Design the domed cover of a kettle's lid. Datum: the neck's rim and the upright axis.

A separate skirt centres the lid in the neck. Its 0.6 mm flange rises outward at 40° from radius 48.25 at the rim to radius 51.5, then curls up and inward to an outside radius of 1.8 mm. Cover and skirt must lift as one, with no rattle and no heat that would melt the skirt's tin.

On top sits a rosette 22 mm across, under a knob; together they add 19.3 mm of height. A 3 mm stem passes through and is riveted over a 9 mm washer beneath.

The handle's grip crosses the axis with its underside at 103 mm; 55 mm must stay free above the knob. Its pivots reach in to radius 59, 7 mm up, and the lid must lift past them. Let some steam out, but not toward the grip. The underside meets steam and must be food-safe. 2,000 a year.

No heat and no rattle point to a cold-rolled edge. The cover is spun from 0.8 mm copper with a straight lip, tinned inside, and the lip is then rolled under the skirt's flange. The edge becomes a nose with a 1.8 mm inside radius that fits the skirt's curl, followed by a 2.5 mm hem at 40°. The hem presses from below and the nose from above, so the flange is wedged.

The finished lid is 105.8 mm across, which leaves about 6 mm to each pivot. The crown is 18.5 mm above the rim; with the knob that makes 37.8, and 65 mm is left under the grip. Keeping it low also helps the lid stay on in a pour.

The crown is flat to about 12 mm radius, enough for the rosette, with a 3.1 mm hole for the stem. The 3 mm vent sits on the steep side of the dome, where the surface faces outward at about 45°, so its jet passes well clear of the grip.

The part in CadQuery (millimetres):

```python
"""Lid. Z = 0 is the underside of the kettle; the neck's rim, the brief's datum, is at z = 142."""

import math

import cadquery as cq

BODY_T = 1
NECK_R = 49
RIM_Z = 142
RIM_BREAK = 0.25
FIXED_HOLE = 3.1
LID_T, LID_TOP, NOSE_R, BRIM_W, BRIM_SLOPE = 0.8, 160.5, 2.6, 9, 20
LID_DOME, LID_FILLETS = [(36.5, 158), (20, LID_TOP), (0, LID_TOP)], [7, 12, 100]
SEAT_SLOPE, SEAT_W, HEM_W = 40, 4.2, 2.5
VENT_D, VENT_AT = 3, (40, 154.5)  # on the steep side of the dome, so that it blows away from the grip


def direction(angle):
    return cq.Vector(math.cos(math.radians(angle)), math.sin(math.radians(angle)))


SEAT, UP_SEAT = cq.Vector(NECK_R - BODY_T + RIM_BREAK, RIM_Z), direction(SEAT_SLOPE)  # the skirt's cone rests on the neck's inner edge
HEM = SEAT + UP_SEAT * SEAT_W + direction(SEAT_SLOPE - 90) * LID_T


def lid_line(inset=0):
    """The outside of the lid, from its edge to the middle, or a line that lies inset within it. The edge is rolled under the skirt.

    The points are the start, then the start, middle and end of each arc, then the end.
    """
    nose = NOSE_R * math.tan(math.radians(180 - SEAT_SLOPE - BRIM_SLOPE) / 2)
    tip = HEM + UP_SEAT * nose
    brim_end = tip + direction(180 - BRIM_SLOPE) * (nose + BRIM_W)
    corners = [HEM - UP_SEAT * HEM_W, tip, brim_end] + [cq.Vector(*p) for p in LID_DOME]
    ways = [(b - a).normalized() for a, b in zip(corners, corners[1:])]
    inward = [cq.Vector(-w.y, w.x) for w in ways]

    points = [corners[0] + inward[0] * inset]
    for i, radius in enumerate([NOSE_R] + LID_FILLETS):
        before, after = ways[i], ways[i + 1]
        length = radius * math.tan(before.getAngle(after) / 2)
        bend = math.copysign(radius, before.cross(after).z)
        start, end = corners[i + 1] - before * length, corners[i + 1] + after * length
        center = start + inward[i] * bend
        middle = (inward[i] + inward[i + 1]).normalized()
        points += [
            start + inward[i] * inset,
            center + middle * (inset - bend),
            end + inward[i + 1] * inset,
        ]
    return points + [corners[-1] + inward[-1] * inset]


def trace(sketch, points):
    """Draw the lines and arcs of a lid line, on from its first point."""
    for i in range(1, len(points) - 1, 3):
        start, middle, end = points[i : i + 3]
        sketch = sketch.lineTo(start.x, start.y).threePointArc(middle, end)
    return sketch.lineTo(points[-1].x, points[-1].y)


def vent_plane():
    line = lid_line()
    at = cq.Vector(*VENT_AT)
    start, end = min(
        zip(line[::3], line[1::3]),
        key=lambda s: ((s[0] + s[1]) * 0.5 - at).Length,
    )
    middle, slope = (start + end) * 0.5, (end - start).normalized()
    return cq.Plane(origin=(0, middle.x, middle.y), xDir=(1, 0, 0), normal=(0, slope.y, -slope.x))


outside, inside = lid_line(), lid_line(LID_T)[::-1]

section = trace(cq.Workplane("YZ").moveTo(outside[0].x, outside[0].y), outside)
section = trace(section.lineTo(inside[0].x, inside[0].y), inside).close()
shell = section.revolve(360, (0, 0), (0, 1))

fixed_hole = (
    cq.Workplane("XY", origin=(0, 0, LID_TOP))
    .circle(FIXED_HOLE / 2)
    .extrude(3 * LID_T, both=True)
)
vent = cq.Workplane(vent_plane()).circle(VENT_D / 2).extrude(-3)

result = shell.cut(fixed_hole).cut(vent)
```
